- The piece on an oven's inner door that a magnetic catch on the cabinet holds. It also stops the door as it closes.
- The door is a pan of 1.5 mm 304 sheet, open at the back, with sides 26 mm deep. Measure from its front face and the outside of its left side.
- With the door shut, the catch's face lies 32.7 mm behind the front face, so 6.7 mm beyond the edge of the side. It is 15 mm wide and 47 mm high, centred 18 mm in from the outside.
- The magnet pulls with 60 N, straight back, at every opening.
- Indoor air, below the catch's limit of 150 °C; no paint.
- One per oven, 300 a year.

A magnet needs magnetic steel, and the door's own 304 would not hold it. Stainless 430 does, resists rust without paint and can be welded to the door.

The catch's face lies beyond the pan's edge, so a flat plate can't reach it from the side. An angle does: one leg lies inside the door's side and the other turns in across the magnet. It is laser-cut from 1.5 mm sheet and folded once.

The side leg is 26 mm long. It stands 6.7 mm out of the pan and still laps the door by 19 mm for the weld. The front leg, 24 mm wide and 50 mm high, covers the whole face of the catch, with the bend's radius clear of it.

The pull acts 15 mm from the side leg and bends the front one: 60 × 15 / (50 × 1.5² / 6) = 48 MPa, well below the yield of 430.

The model, in CadQuery:

```python
"""Inner strike.

The origin lies 32.7 mm behind the door's front face, 1.5 mm in from the outside of its left side
and at the catch's mid-height; x runs back, y to the left and z up.
"""

import cadquery as cq

FRAME_T = 1.5

# Section of folded sheet, inside radius FRAME_T
result = (
    cq.Workplane("XY")
    .moveTo(0, -24)
    .lineTo(0, -2 * FRAME_T)
    .tangentArcPoint((-2 * FRAME_T, 0), relative=False)
    .lineTo(-26, 0)
    .lineTo(-26, -FRAME_T)
    .lineTo(-2 * FRAME_T, -FRAME_T)
    .tangentArcPoint((-FRAME_T, -2 * FRAME_T), relative=False)
    .lineTo(-FRAME_T, -24)
    .close()
    .extrude(25, both=True)
)
```
